At each refill the user slides the icing head's front panel off and on. I want a guide on either side that centres it. The same part should serve left and right, so 100 a year.

Datum: the syringe's axis; z = 0 at the lower edge of the syringe bracket. The bracket's outer face is at x = 38.5, from y = −9 to 13 and z = 0 to 41. It has pilots for 4.2 × 32 screws, 15 mm deep, at y = 7, z = 10 and 27.

The panel's side edge is at x = 38, from y = −31 to −13, with a 1.5 mm chamfer at the rear. Overlap it by at least 5 mm. On the left, a small switch case stands above the bracket, inside x = 37, from z = 41.5 to 64.5; cover most of it.

Only hand forces act here. Fingers pass the part often, and icing gets on it. Keep ahead of y = 33, where another switch passes.

A plain block screwed to the bracket is enough. Its inner face lies on the bracket at x = 38.5, which leaves the panel 0.5 mm on each side.

It reaches from y = −19 to 28. The front end overlaps the panel's edge by 6 mm, 3 mm of it flat on flat between the block's rounded edge and the panel's chamfer, and guides it; the rear end stays 5 mm clear of the passing switch. In height it runs from 1 mm below the bracket to z = 63, which covers all but the last 1.5 mm of the switch case.

I rout it from 18 mm MDF. That thickness suits the screws: 32 − 18 leaves 14 mm of thread in pilots of 15 mm. The two holes are plain 4.5 mm, right through, and the block is the same from both faces, so one part fits either side.

Its corners have a 5 mm radius and the edges of both faces are rounded 1.5 mm, because hands brush past at every refill and a round edge is easier to wipe. A clear matt varnish seals the MDF all over, so that icing wipes off and doesn't soak in.

The part in CadQuery (millimetres):

```python
"""Side block. x = 0 is the middle of its thickness, y = 0 the syringe's axis, and z = 326 the bracket's lower edge."""

import cadquery as cq

MDF = 18
EASE = 1.5  # round on the edges of both faces
CLEAR = {2.2: 2.4, 2.9: 3.2, 3: 3.4, 4: 4.5, 4.2: 4.5, 5: 5.5, 6: 6.6}
SIDE_BLOCK_Y, SIDE_BLOCK_Z, SIDE_BLOCK_R = (-19, 28), (325, 389), 5
SIDE_SCREWS = [(7, 336), (7, 353)]

block = (
    cq.Workplane("YZ", origin=(0, sum(SIDE_BLOCK_Y) / 2, sum(SIDE_BLOCK_Z) / 2))
    .rect(SIDE_BLOCK_Y[1] - SIDE_BLOCK_Y[0], SIDE_BLOCK_Z[1] - SIDE_BLOCK_Z[0])
    .extrude(MDF / 2, both=True)
    .edges("|X")
    .fillet(SIDE_BLOCK_R)
    .faces("<X or >X")
    .edges()
    .fillet(EASE)
    .faces(">X")
    .workplane(origin=(0, 0, 0))
    .pushPoints(SIDE_SCREWS)
    .hole(CLEAR[4.2])
)

result = block
```
